To raise and lower a robot's tool, a ball screw nut is turned by an HTD 3M belt, 9 mm wide, from a flanged 30-tooth pulley, and this pulley on the nut has to slow it by 4 to 3. Taking the nut's downward face and axis as datum, it has a 20 mm recess 2 mm deep and six M4 threads on a 25 mm circle, a 16 mm shaft runs through, the belt's middle lies 6.5 mm below, and another pulley turns 14 mm below, open in its middle to 48 mm diameter. The nut peaks at 1.3 N m and about 4,200 rpm, it is lowered with this pulley into a belt that already hangs in place, and 1,000 a year are needed.

Four to three from 30 teeth is 40 teeth, 37.4 mm across. The peak pull is 1.3 / 0.0191 = 68 N, so 6061 is ample, and a light pulley matters at 4,200 rpm. It is turned, grooved and drilled.

It must slip down into a hanging belt loop, so it has no flanges; the driver's flanges guide the belt. The teeth are 9.8 mm wide for the 9 mm belt. On both sides of them the rim is turned down below the grooves, so that the cutter runs out freely.

At 13 mm thick, it clears the pulley below by 1 mm. The screw heads stand on its lower face and dip into the neighbour's open middle, which saves counterbores: between the 17 mm bore and the grooves there is room for 4.3 mm holes, but not for sunk heads.

A 19.96 mm spigot, 1.5 mm long, centres it in the nut.

The part in CadQuery (millimetres):

```python
"""Lift pulley."""

import math
import cadquery as cq

LEAD_IN, SLIP = 0.5, 0.04  # chamfer on fits; play that comes off a pilot's diameter
SCREW_NUT_PCD = 25
BELT_PITCH = 3
BELT_LAND = 0.38
GROOVE_DEPTH = 1.28
GROOVE_D, TOOTH_R, TEETH_W = 2, 0.3, 9.8
LIFT_BELT = (40, 30, 106, 9)
LIFT_PULLEY_T = 13
PULLEY_BORE = 17
PULLEY_SPIGOT = (20, 1.5)


def pitch_r(teeth):
    return teeth * BELT_PITCH / (2 * math.pi)


def stop_angle(a, b, gap):
    """Angle between two round stops, at radii a and b, when their centres are gap apart."""
    return math.degrees(math.acos((a * a + b * b - gap * gap) / (2 * a * b)))


def broken(points, c=LEAD_IN):
    """A closed, anticlockwise turned profile with its square outside corners chamfered."""
    out = []
    for k, p in enumerate(points):
        corner = cq.Vector(*p)
        u, v = corner - cq.Vector(*points[k - 1]), cq.Vector(*points[(k + 1) % len(points)]) - corner
        square = p[0] > 0 and abs(u.dot(v)) < 1e-6 and u.cross(v).z > 0 and min(u.Length, v.Length) > 2.1 * c
        if square:
            out += [(q.x, q.y) for q in (corner - u.normalized() * c, corner + v.normalized() * c)]
        else:
            out.append(p)
    return out


def tip_r(teeth):
    return round(pitch_r(teeth) - BELT_LAND, 2)


def groove_r(teeth):
    """Where the round bottoms of a pulley's grooves have their centres."""
    return tip_r(teeth) - GROOVE_DEPTH + GROOVE_D / 2


def tooth_angle(teeth):
    """From the middle of a groove to where the rounding of its edge meets the tooth's land."""
    return stop_angle(groove_r(teeth), tip_r(teeth) - TOOTH_R, GROOVE_D / 2 + TOOTH_R)


def belt_grooves(teeth, z, width=TEETH_W):
    """Round grooves, one of them on +X, with edges rounded so that they don't cut the belt."""
    angle = math.radians(tooth_angle(teeth))
    middle, way = cq.Vector(groove_r(teeth), 0), cq.Vector(math.cos(angle), math.sin(angle))
    centre = way * (tip_r(teeth) - TOOTH_R)
    inward = (middle - centre).normalized()
    left = [
        (p.x, p.y)
        for p in (
            centre + inward * TOOTH_R,
            centre + (inward + way).normalized() * TOOTH_R,
            centre + way * TOOTH_R,
            centre + way * GROOVE_D,
        )
    ]
    right = [(x, -y) for x, y in left]
    groove = (
        cq.Workplane("XY", origin=(0, 0, z - width / 2))
        .moveTo(*left[2])
        .threePointArc(left[1], left[0])
        .threePointArc((groove_r(teeth) - GROOVE_D / 2, 0), right[0])
        .threePointArc(right[1], right[2])
        .lineTo(*right[3])
        .lineTo(*left[3])
        .close()
        .extrude(width)
        .val()
    )
    return cq.Workplane("XY").polarArray(0, 0, 360, teeth).eachpoint(lambda loc: groove.moved(loc))


def toothed_rim(teeth, z0, z, z1):
    """A rim from z0 to z1, with its teeth about z; beside them it lies under the grooves, to clear the cutter."""
    tip, below, above = tip_r(teeth), round(tip_r(teeth) - 1.5, 1), round(tip_r(teeth) - 2.5, 1)
    return [(below, z0), (below, z - TEETH_W / 2), (tip, z - TEETH_W / 2), (tip, z + TEETH_W / 2), (above, z + TEETH_W / 2), (above, z1)]


def nut_pulley_profile(*rim):
    """Z runs away from the nut's face."""
    bore, spigot = PULLEY_BORE / 2, (PULLEY_SPIGOT[0] - SLIP) / 2
    return broken([(bore, -PULLEY_SPIGOT[1]), (spigot, -PULLEY_SPIGOT[1]), (spigot, 0), *rim, (bore, rim[-1][1])], 0.3)


LIFT_PULLEY_PROFILE = nut_pulley_profile(*toothed_rim(LIFT_BELT[0], 0, LIFT_PULLEY_T / 2, LIFT_PULLEY_T))

pulley = (
    cq.Workplane("XZ")
    .polyline(LIFT_PULLEY_PROFILE)
    .close()
    .revolve(360, (0, 0, 0), (0, 1, 0))
)

# nut screws
pulley = (
    pulley.faces(">Z")
    .workplane(origin=(0, 0, 0))
    .polarArray(SCREW_NUT_PCD / 2, 0, 360, 6)
    .hole(4.3)
)

result = pulley.cut(belt_grooves(LIFT_BELT[0], LIFT_PULLEY_T / 2))
```
